The face of a toy boxing robot is the front half of a hollow head that doesn't turn. It meets the back half on the upright plane through the body's axis. Heights are from the floor. The head stands on the torso's roof, a wall between 101.3 and 102.5 mm, which has an opening 12.2 mm wide that runs 5.1 mm forward of that plane. The torso also splits on this plane, so the head can be laid in before it closes. Collars stand about 20 mm out on each side. The head must stay on when it is punched with 15 N, and the face must show no fixings. 200,000 a year are wanted.

Since the torso closes round the opening, the neck can hold the head without any fastener of its own. It is 12 mm wide with a groove 1.3 mm high in each side, and the 1.2 mm roof lies in the groove. Below the roof the neck widens to 16 mm and above it to 14.8 mm, so the head can neither lift nor sink, and the straight sides stop it from turning.

The helmet is a 1.2 mm ABS shell. Visor, cheeks, jaw, chin and brow are all shaped to draw straight forward, so the mould needs no slide for the face. Left solid, the cheeks, the chin and the brow would be about 4 mm thick, three times the shell. They would sink on the face and slow every shot, so all of them are cored from behind, to walls of about 1.2 mm, and about 2 mm in the corners. The cheeks' cores stay inside the outline of the back half, whose rim closes them. The chin's core passes through the neck's front wall, above the roof. Beside that window the neck's two side walls are 2.6 mm thick and 5 mm deep, and 15 N on the visor, 11.5 mm higher, bends them with 8 MPa, a fifth of what ABS bears.

To keep the face clean, the two halves are joined from behind. A 4.8 mm boss runs forward from the seam at a height of 116 mm, cored 15 mm deep for a 2.3 mm tapping screw, and ends against the inside of the visor. A core of 13 mm would do for the screw, but beyond it the boss and the visor would make a spot 3.2 mm thick, and its sink mark would show where the screw is. At 15 mm only the visor's 1.2 mm is left, and the visor has a matt texture to hide the faint ring that the boss's wall still draws.

The model, in CadQuery:

```python
"""Head front."""

import math
import cadquery as cq

SKIN = 1.2  # shells
DRAFT = 1
CORE_DRAFT = 0.6
PILOT = 1.8
BOSS = 4.8
TRUNK_TOP = 102.5
HELMET_ROWS = [(0, 15.4, 104.4, 128.5), (6, 15.2, 104.5, 128.1), (11, 14.2, 104.7, 127), (15, 11.8, 105.2, 125.6), (17.6, 8, 107, 124.4), (18.6, 4.5, 110, 123.3)]
HEAD_FULLNESS = 3.4
VISOR_PLAN = [(15, 5), (13.8, -9.2, 4), (5.6, -16.2, 12)]
JAW_PLAN = [(13, 5), (13, -12.4), (5, -17.4, 9)]
VISOR_OUTLINE = [(9, 103), (9.3, 112), (13.6, 116.5), (13, 122.6), (4.6, 121.4)]
CHEEK_OUTLINE = [(9.4, 105.2), (13.6, 105.6, 1), (15.9, 111, 1), (15.7, 116.5), (12.4, 113.6), (9.6, 111.5)]
CHEEK_PLAN = [(18, 5), (18, -7.5, 6), (12.8, -16.4, 2), (8, -17.6)]
CHEEK_ROOM = [(10.7, 106.7), (11.4, 106.7), (12.9, 108), (14.4, 111.5), (14.4, 113.7), (10.7, 110.8)]  # the back half's rim closes it at the seam
EAR_OUTLINE = [(11.4, 124), (14, 110), (16.4, 112, 1), (16.2, 122.5, 3), (13.4, 128.8, 1), (11.4, 129, 0.6)]
HEAD_NECK, HEAD_NECK_DEPTH, HEAD_SCREW_Z = 6, 5, 116


def tan(angle):
    return math.tan(math.radians(angle))


def polar(r, angle):
    return (r * math.cos(math.radians(angle)), r * math.sin(math.radians(angle)))


def top(z):
    return cq.Workplane("XY", origin=(0, 0, z))


def front(y):
    """Sketched in x and z, looking out toward -y."""
    return cq.Workplane("XZ", origin=(0, y, 0))


def flipped(corners):
    return [(-c[0], *c[1:]) for c in reversed(corners)]


def both(corners):
    """A symmetric outline from its right half."""
    return corners + flipped(corners)


def sketch(plane, corners, inset=0):
    """An outline of corners (u, v) or (u, v, radius), drawn inset inside its lines."""
    points = [cq.Vector(c[0], c[1]) for c in corners]
    turn = math.copysign(1, sum(a.cross(b).z for a, b in zip(points, points[1:] + points[:1])))
    outline = plane
    for k, corner in enumerate(corners):
        u, v = (points[k] - points[k - 1]).normalized(), (points[(k + 1) % len(points)] - points[k]).normalized()
        at = points[k] + cq.Vector(-u.y - v.y, u.x + v.x) * (turn * inset / (1 + u.dot(v)))
        run = [at]
        if len(corner) > 2:
            r, half = max(corner[2] - inset * math.copysign(1, turn * u.cross(v).z), 0.25), math.acos(u.dot(v)) / 2
            run = [at - u * (r * math.tan(half)), at + (v - u).normalized() * (r * (1 / math.cos(half) - 1)), at + v * (r * math.tan(half))]
        outline = outline.lineTo(run[0].x, run[0].y) if k else outline.moveTo(run[0].x, run[0].y)
        if len(run) > 1:
            outline = outline.threePointArc(run[1], run[2])
    return outline.close()


def pad(plane, corners, height, draft=0, inset=0):
    """An outline extruded from its plane, narrowing by draft."""
    outline = sketch(plane, corners, inset)
    if not draft:
        return outline.extrude(height)
    return sketch(outline.workplane(offset=height), corners, inset + abs(height) * tan(draft)).loft(ruled=True)


def boss(z, d, height, draft):
    """A round boss of diameter d on the seam, narrowing by draft."""
    return cq.Workplane(obj=cq.Solid.makeCone(d / 2, d / 2 - height * tan(draft), height, cq.Vector(0, 0, z), cq.Vector(0, -1, 0)))


def head_body(inset=0):
    """Half of the helmet, lofted toward -y through full ovals."""
    ovals = []
    for k, (depth, half, low, high) in enumerate(HELMET_ROWS):
        nose = (k / (len(HELMET_ROWS) - 1)) ** 1.2
        a, b = half - inset * (1 - 0.5 * nose), (high - low) / 2 - inset * (1 - 0.5 * nose)
        angles = [q * 90 + t for q in range(4) for t in (0, 5, 20, 45, 70, 85)]
        ring = [tuple(size * math.copysign(abs(c) ** (2 / HEAD_FULLNESS), c) for size, c in zip((a, b), polar(1, t - 90))) for t in angles]
        points = [cq.Vector(round(u, 3), inset * nose - depth, (high + low) / 2 + round(v, 3)) for u, v in ring]
        curve = cq.Edge.makeSpline(points, periodic=True, parameters=list(range(len(ring) + 1)))
        ovals.append(cq.Wire.assembleEdges([curve]))
    return cq.Workplane(obj=cq.Solid.makeLoft(ovals))


def visor(inset=0):
    return pad(front(-20), both(VISOR_OUTLINE), -12, 2, -inset).cut(pad(top(100), both(VISOR_PLAN), 30, inset=inset))


def cheeks(outline, inset=0):
    return (
        pad(front(0), outline, 18, DRAFT)
        .union(pad(front(0), flipped(outline), 18, DRAFT))
        .intersect(pad(top(100), both(CHEEK_PLAN), 20, inset=inset))
    )


NECK_FOOT, NECK_GROOVE = TRUNK_TOP - SKIN - 1.7, (TRUNK_TOP - SKIN - 0.05, TRUNK_TOP + 0.05)  # the torso's roof lies in the groove
HEAD_NECK_OUTLINE = both([(HEAD_NECK + 2, NECK_FOOT), (HEAD_NECK + 2, NECK_GROOVE[0]), *((HEAD_NECK, z) for z in NECK_GROOVE), (HEAD_NECK + 1.4, NECK_GROOVE[1]), (HEAD_NECK + 1.4, 107)])
HEAD_NECK_ROOM = both([(HEAD_NECK, NECK_FOOT), (HEAD_NECK, 111)])


def head_room(inset):
    jaw = pad(front(0), both([(7.5, 105.8), (11.4, 107.1), (11.4, 109.6)]), 17, DRAFT).intersect(
        pad(top(100), both(JAW_PLAN), 15, inset=inset + 0.2)
    )
    return (
        head_body(inset)
        .cut(visor(inset))  # the visor's recess and the wall behind it
        .union(jaw)
        .union(cheeks(CHEEK_ROOM, inset))
        .union(pad(front(0), both([(3.6, 104.5), (4, 106.5)]), 18.8 - inset, DRAFT))  # chin, cored through the neck's front wall
        .union(pad(front(-14), both([(3.3, 122.3), (3.3, 123.3)]), 5.5 - inset, DRAFT))  # brow
        .union(pad(front(0), HEAD_NECK_ROOM, HEAD_NECK_DEPTH - inset, DRAFT, inset))
    )


crest = pad(top(122), both([(9.3, 0), (4.2, -20)]), 10).intersect(head_body(-0.8))
jaw = pad(front(0), both([(9.8, 104.6), (9.8, 111)]), 19, DRAFT).intersect(pad(top(100), both(JAW_PLAN), 15))

half = (
    head_body()
    .cut(visor())
    .union(jaw)
    .union(cheeks(CHEEK_OUTLINE))
    .union(pad(front(0), both([(4.6, 103.3, 0.6), (5.4, 107.5)]), 18.8, DRAFT))  # chin
    .union(pad(front(-14), both([(4.4, 121.5, 0.8), (5, 124.6, 0.8)]), 5.5, 4))  # brow
    .union(crest)
)
for outline in (EAR_OUTLINE, flipped(EAR_OUTLINE)):
    half = half.union(pad(front(0), outline, 3, 2))
half = half.union(pad(front(0), HEAD_NECK_OUTLINE, HEAD_NECK_DEPTH, DRAFT))
half = half.cut(head_room(SKIN))

reach = 15.5
half = half.union(boss(HEAD_SCREW_Z, BOSS, reach + 0.4, -CORE_DRAFT))
# cored hole for the tapping screw
half = half.cut(boss(HEAD_SCREW_Z, PILOT + 0.1, 15, CORE_DRAFT))  # leaves only the visor's skin, whose matt texture hides the boss's ring

result = half
```
